A greased compound gear for a small servo, 200,000 a year, links two gears that share one neighbouring shaft 6.75 mm away. It turns on a 1.2 mm pin and rests on a boss 3 mm across, whose top is the datum. The boss stands on a plate at -0.95, and a second boss ends the space at 2.9.

Its driver is a 12-tooth pinion of module 0.25, 3.7 mm across, with teeth from -1 to 1.1. Directly above that sits the wheel it drives: 35 teeth, module 0.3, 11 across, from 1.1 to 2.4. The pressure angle is 20°; pinions are shifted by +0.35, wheels by -0.35. The torque reaches 23 N mm at stall and the speed 840 rpm. The case leaves a round hollow of 11.6 mm.

Height is the problem. A flat wheel 1.1 mm thick on the boss would touch the driven wheel, which starts at 1.1. So this wheel is dished: a recess 4.2 mm across and 0.5 deep fits over the boss. The wheel hangs round it, with its top at 0.6 and 0.5 mm of air above. A web of 0.6 remains over the boss.

The pinion has 10 teeth of module 0.3 and carries 23 / 1.5 = 15 N on 1.3 mm of face. I estimate about 100 MPa at the root, too much for acetal, so the gear is die-cast in zinc to its final size. The wheel has 42 teeth and is just under 11 mm across.

One die half forms the teeth and the bore, the other the dish and the bore's lead-in. The bore runs with 0.04 mm of clearance, and the gear has 0.3 of end play.

The part in CadQuery (millimetres):

```python
"""Second gear. Zinc, and dished, so that its wheel hangs round the boss. z = 0 is the wheel's underside, 0.5 below the boss's top"""

import math
import cadquery as cq

STEEP_DRAFT = 10  # on low details
EDGE_R = 0.2
PIN_FIT = 0.04
END_PLAY, PASSING = 0.3, 0.5  # over each stack of gears, and where a gear that lifts closes the gap
LEAD_IN = 0.3
MESH_2 = (0.25, 12, 42, 0.9, 0.05)
MESH_3 = (0.3, 10, 35, 0.9, 0.04)
PRESSURE_ANGLE = 20
PINION_SHIFT, ROOT_CLEARANCE, PINION_FILLET, WHEEL_FILLET = 0.35, 0.25, 0.45, 0.65  # in modules
UNDERCUT = 0.04  # in modules; at the foot of a pinion, it clears the tips of the wheel
TOOTH_BEVEL = 0.2  # on the ends that slide into mesh
PIN_D = 1.2
GEAR_BORE_D = PIN_D + PIN_FIT
WHEEL_2_H = 1.1
WHEEL_3_H = 1.3
DISH_D, DISH_WEB = 4.2, 0.6
HOOD_TOP = 21.8  # the boss's top; this and the heights worked out from it are places in the whole servo
GEAR_2_Z = HOOD_TOP + DISH_WEB - WHEEL_2_H
GEAR_3_Z = HOOD_TOP + DISH_WEB + PASSING
OUTPUT_Z = GEAR_3_Z + WHEEL_3_H + PASSING
GEAR_2_TOP = OUTPUT_Z - END_PLAY
DISH_DEPTH = HOOD_TOP - GEAR_2_Z


def polar(radius, degrees):
    return radius * math.cos(math.radians(degrees)), radius * math.sin(math.radians(degrees))


def bevel_teeth(gear, z, way):
    """Chamfers the ends of the teeth that run up (way = 1) or down (-1) from z."""
    tip = max(math.hypot(vertex.X, vertex.Y) for vertex in gear.vertices().vals())
    corner = (
        cq.Workplane("XZ")
        .polyline([(tip - TOOTH_BEVEL, z), (tip + TOOTH_BEVEL, z), (tip + TOOTH_BEVEL, z + 2 * way * TOOTH_BEVEL)])
        .close()
        .revolve(360, (0, 0, 0), (0, 1, 0))
    )
    return gear.cut(corner)


def involute_gear(module, teeth, shift, addendum, mate_addendum, root_fillet, backlash=0, undercut=0, first_tooth=0):
    """Outline of involute spur teeth with full round roots; the first tooth points at that angle."""
    pressure = math.radians(PRESSURE_ANGLE)
    pitch = module * teeth / 2
    base = pitch * math.cos(pressure)
    tip, root = pitch + module * addendum, pitch - module * (mate_addendum + ROOT_CLEARANCE)
    foot = root + module * root_fillet
    start = max(base, foot)
    thickness = math.pi / 2 + 2 * shift * math.tan(pressure) - backlash / module

    def half_angle(radius):
        roll = math.acos(base / radius)
        return math.degrees(thickness / teeth + math.tan(pressure) - pressure - math.tan(roll) + roll)

    radii = [start + share * (tip - start) for share in (0, 0.1, 0.33, 0.65, 1)]
    step, root_half = 360 / teeth, half_angle(start) - math.degrees(undercut * module / foot)
    outline = cq.Workplane("XY").moveTo(*polar(foot, first_tooth - root_half))
    for k in range(teeth):
        middle = first_tooth + k * step
        rising = [polar(radius, middle - half_angle(radius)) for radius in radii]
        falling = [polar(radius, middle + half_angle(radius)) for radius in reversed(radii)]
        if start > foot:
            outline = outline.lineTo(*rising[0])
        outline = (
            outline.threePointArc(rising[1], rising[2])
            .threePointArc(rising[3], rising[4])
            .threePointArc(polar(tip, middle), falling[0])
            .threePointArc(falling[1], falling[2])
            .threePointArc(falling[3], falling[4])
        )
        if start > foot:
            outline = outline.lineTo(*polar(foot, middle + root_half))
        outline = outline.threePointArc(polar(root, middle + step / 2), polar(foot, middle + step - root_half))
    return outline.close()


def pinion(mesh):
    """A tooth points along +x. It keeps its full thickness, so that its tips stay blunt."""
    module, teeth, _, wheel_addendum, _ = mesh
    return involute_gear(module, teeth, PINION_SHIFT, 1 + PINION_SHIFT, wheel_addendum, PINION_FILLET, undercut=UNDERCUT)


def wheel(mesh):
    """A gap points along +x. The backlash comes off its teeth."""
    module, _, teeth, addendum, backlash = mesh
    return involute_gear(module, teeth, -PINION_SHIFT, addendum, 1 + PINION_SHIFT, WHEEL_FILLET, backlash, first_tooth=180 / teeth)


height = GEAR_2_TOP - GEAR_2_Z
gear = bevel_teeth(pinion(MESH_3).extrude(height), height, -1)
gear = gear.union(wheel(MESH_2).extrude(WHEEL_2_H))

dish = (
    cq.Workplane("XY")
    .circle(DISH_D / 2)
    .extrude(DISH_DEPTH, taper=STEEP_DRAFT)
    .faces(">Z")
    .edges()
    .fillet(2 * EDGE_R)
)

# the bore, with its mouth countersunk
bore_r = GEAR_BORE_D / 2
bore = (
    cq.Workplane("XZ")
    .polyline([
        (0, DISH_DEPTH),
        (bore_r + LEAD_IN, DISH_DEPTH),
        (bore_r, DISH_DEPTH + LEAD_IN),
        (bore_r, height),
        (0, height),
    ])
    .close()
    .revolve(360, (0, 0, 0), (0, 1, 0))
)

result = gear.cut(dish).cut(bore)
```
